A 10 µL syringe doses by its plunger, and this slide moves it. 1,000 a year; solvent vapour. Millimetres from the floor under the carousel's axis: x right, y back, z up, plunger fully in.

Neighbours:
- A steel rod, 3 thick, at (23, 95.2). Stops at z 217 and 312.8; travel 56.
- A flat wall at y 98.6 may guide its back.
- The plunger's button on the line (25.5, 88.4): 6.4 across, z 218 to 223, put in from below and clamped from the front at z 220.5 by an M3 thumb screw.
- A toothed belt of 2 mm pitch, 3 wide, its middle at x 31.6 and its outer face at y 81.5, teeth toward the back. It pulls with up to 9.8 N. A 1 mm clip holds it by a 2.2 mm screw at x 25.5, z 251.
- A board at x 15.6 senses a 4 x 2 magnet at y 89.5, z 243.
- An idler begins at x 29.1.

There must be no play when the motion reverses. A finger must be able to move the slide.

It slides on steel without oil, so it is moulded in acetal, with the rod's bore reamed to 3.1 mm.

The travel leaves 39.8 mm of height between the stops. Two ears on the rod use the upper part, 30.4 mm apart between centres. The belt pulls about 16 mm from the rod, so each ear takes 9.8 x 16 / 30.4 = 5.2 N. The backs of the ears run 0.2 mm off the wall and stop the slide from turning.

The button sits in a socket closed above and behind. A threaded insert in its 4 mm front wall takes the thumb screw, and a rib stiffens the back against it. A moulded jaw takes four of the belt's teeth. It is 0.04 mm tight on each flank, and the clip's seat squeezes the belt's back by 0.1 mm, so reversal has no play there.

On the rod there is some, and the slide by itself misses that need. The bore is 0.1 mm wider than the rod, and the ears span 33.8 mm from end to end, so on reversal the slide tips by 2 x 0.1 / 33.8 = 0.006. The belt pulls 8.9 mm from the button's line, which makes 0.05 mm of play, or about 0.01 µL. A closer bore only lessens it: dry acetal needs some room to run, and a bore of 3.03 mm would still leave 0.02 mm. The belt's teeth have about 0.16 mm more in the motor's pulley. The writer of the drive's program is therefore asked to draw 0.5 mm past each mark and to come back while the needle is still in the vial. The play stays, but all 0.05 + 0.16 = 0.21 mm of it is taken up before a dose is pushed out. A full 10 µL takes 54 mm of the 56 mm travel, so there is room for this.

A ring 17 mm across stands 13 mm out in front of the belt for the finger. A finger 16 mm thick does not get into its 11.5 mm hole, for the board leaves only 23 - 15.6 = 7.4 mm beside it. From the front, though, it can press on the ring's top to push the slide down, and under the thumb screw's head to push it up. The flat wall ends at x 28.6, 0.5 mm from the idler.

CAD program (build123d, mm):

```python
"""Plunger carrier."""

import math
from functools import cache
from build123d import *

FINE_DRAFT = 0.6
POCKET_R = 92
NEEDLE_X = 25.5
NEEDLE = (NEEDLE_X, math.sqrt(POCKET_R**2 - NEEDLE_X**2))
NEEDLE_Y = NEEDLE[1]
BUTTON_D = 6.4
BUTTON_TOP = 223
CAR_TOP = 317
SHELF_T = 4.2
WEB_Y = 98.6
PULLEY_TEETH = 16
GT2 = dict(pitch=2, back=0.38, land=0.25, tooth=0.72, root=1.2, tip=0.6, wide=3, span=109)
PLUNGER_STROKE = 56
PLUNGER_MOTOR_AT = (87, 331)
PLUNGER_BELT_X = 31.6
PLUNGER_ROD_AT, PLUNGER_ROD_D = (23, 95.2), 3
CARRIER_LOW, CARRIER_X, CARRIER_LEFT = 217, 28.6, 19.6
CARRIER_TOP = CAR_TOP - SHELF_T - PLUNGER_STROKE
LOOP_AT, THUMB_AT, CARRIER_SCREW, CARRIER_MAGNET = (77, 237.5), (25, 220.5), (NEEDLE_X, 251), (89.5, 243)
BELT_SQUEEZE, TOOTH_PINCH = 0.1, 0.04  # the clip presses the belt's back in, and wedges its teeth in the carrier's jaw
MAGNET_SEAT, INSERT_D, INSERT_L = 3.94, 4, 4
BUTTON_FRONT = NEEDLE_Y - BUTTON_D / 2
SOCKET_FRONT = BUTTON_FRONT - 0.2 - INSERT_L
AXES = {"x": Vector(1, 0, 0), "y": Vector(0, 1, 0), "z": Vector(0, 0, 1)}


def plane(axis, at):
    return {"x": Plane.YZ.offset(at), "y": Plane.XZ.offset(-at), "z": Plane.XY.offset(at)}[axis]


def poly(*corners, r=0):
    """Corners are (u, v), rounded by r, or (u, v, radius)."""
    with BuildSketch() as outline:
        turn = sum(a[0] * b[1] - a[1] * b[0] for a, b in zip(corners, corners[1:] + corners[:1]))
        Polygon(*[c[:2] for c in (corners if turn > 0 else corners[::-1])], align=None)
        for u, v, radius in [(*c, r)[:3] for c in corners]:
            if radius:
                fillet(outline.vertices().sort_by_distance((u, v, 0))[0], radius)
    return outline.sketch


def rect(u0, u1, v0, v1, r=0):
    return poly((u0, v0), (u1, v0), (u1, v1), (u0, v1), r=r)


def discs(d, *centres):
    with BuildSketch() as outline:
        with Locations(*(centres or [(0, 0)])):
            Circle(d / 2)
    return outline.sketch


def pad(sketch, axis, start, end, taper=0, mode=Mode.ADD):
    """Extrudes a sketch along an axis. With a taper, it narrows by that angle from start to end."""
    way = AXES[axis] * (1 if end > start else -1)
    prisms = [Solid.extrude(face, way * abs(end - start)) for face in (plane(axis, start) * sketch).faces()]
    if taper:
        neutral = Plane(AXES[axis] * start, z_dir=way)
        prisms = [p.draft([f for f in p.faces() if abs(f.normal_at().dot(way)) < 0.5], neutral, taper) for p in prisms]
    add(prisms, mode=mode)


def cut(sketch, axis, start, end, taper=0):
    pad(sketch, axis, start, end, taper, Mode.SUBTRACT)


def pitch_radius(belt):
    return PULLEY_TEETH * belt["pitch"] / (2 * math.pi)


def jaw_outline(belt, face, way, first, low, high, thick, play=0.1):
    """A jaw that meshes with a belt's teeth: face is the belt's land, way points into the jaw, first is a tooth's middle, play is that at each flank."""
    pitch, deep, root, tip, corners = belt["pitch"], belt["tooth"] + 0.05, belt["root"] / 2 + play, belt["tip"] / 2 + play, []
    start = first + pitch * math.ceil((low + pitch / 2 - first) / pitch)
    for k in range(int((high - start - pitch / 2) / pitch) + 1):
        v = start + k * pitch
        corners += [(face, v - root), (face + way * deep, v - tip), (face + way * deep, v + tip), (face, v + root)]
    low, high = corners[0][1] - 0.3 * pitch, corners[-1][1] + 0.3 * pitch
    return poly((face, low), *corners, (face, high), (face + way * thick, high), (face + way * thick, low))


PLUNGER_BELT_Y = PLUNGER_MOTOR_AT[0] - pitch_radius(GT2) - GT2["back"]  # the back of the front strand
CLIP_SEAT = PLUNGER_BELT_Y + BELT_SQUEEZE


def button_room():
    with BuildPart() as room:
        pad(rect(SOCKET_FRONT + INSERT_L, BUTTON_FRONT + BUTTON_D + 0.05, CARRIER_LOW - 2, BUTTON_TOP + 0.05), "x", CARRIER_X, NEEDLE_X - 3.4, FINE_DRAFT)
    return room.part


@cache
def carrier_moulding():
    back, wall, rear = WEB_Y - 0.2, CARRIER_X - 2.4, BUTTON_FRONT + BUTTON_D
    with BuildPart() as carrier:
        pad(rect(CLIP_SEAT, back, BUTTON_TOP, CARRIER_TOP), "x", CARRIER_X, wall)
        # the socket for the plunger's button, closed on one side and ribbed behind against the thumb screw
        pad(rect(SOCKET_FRONT, rear + 1.8, CARRIER_LOW, BUTTON_TOP + 3.4), "x", CARRIER_X, CARRIER_LEFT, FINE_DRAFT)
        pad(rect(rear + 1, rear + 3.8, CARRIER_LOW, BUTTON_TOP + 1), "x", CARRIER_X, NEEDLE_X - 0.3, FINE_DRAFT)
        for low in (BUTTON_TOP, CARRIER_TOP - 3.4):  # ears on the rod; their backs slide on the web
            pad(rect(PLUNGER_ROD_AT[1] - 3.2, back, low, low + 3.4), "x", CARRIER_X, CARRIER_LEFT, FINE_DRAFT)
        pad(discs(17, LOOP_AT), "x", CARRIER_X, NEEDLE_X - 2.5, FINE_DRAFT)  # finger loop
        cut(discs(11.5, LOOP_AT), "x", CARRIER_X, NEEDLE_X - 2.5, -FINE_DRAFT)
        pad(rect(CLIP_SEAT, CLIP_SEAT + 7.5, CARRIER_SCREW[1] - 2, CARRIER_SCREW[1] + 2), "x", CARRIER_X, NEEDLE_X - 2.5, FINE_DRAFT)
        pad(jaw_outline(GT2, PLUNGER_BELT_Y + GT2["back"] + GT2["land"], 1, PLUNGER_MOTOR_AT[1] - GT2["pitch"] / 2, CARRIER_SCREW[1] - 4.5, CARRIER_SCREW[1] + 4.5, 3, -TOOTH_PINCH), "x", CARRIER_X, PLUNGER_BELT_X + 1.8)
        pad(discs(6.4, CARRIER_MAGNET), "x", wall, CARRIER_LEFT, FINE_DRAFT)
        cut(discs(3, CARRIER_MAGNET), "x", CARRIER_LEFT, wall, FINE_DRAFT)
        add(button_room(), mode=Mode.SUBTRACT)
    return carrier.part


with BuildPart() as carrier:
    add(carrier_moulding())
    cut(discs(PLUNGER_ROD_D + 0.1, PLUNGER_ROD_AT), "z", BUTTON_TOP, CARRIER_TOP)
    cut(discs(MAGNET_SEAT, CARRIER_MAGNET), "x", CARRIER_LEFT, CARRIER_LEFT + 2.5)
    cut(discs(INSERT_D, THUMB_AT), "y", SOCKET_FRONT, BUTTON_FRONT)
    cut(discs(1.7, CARRIER_SCREW), "y", CLIP_SEAT, CLIP_SEAT + 7.5)

result = carrier.part
```
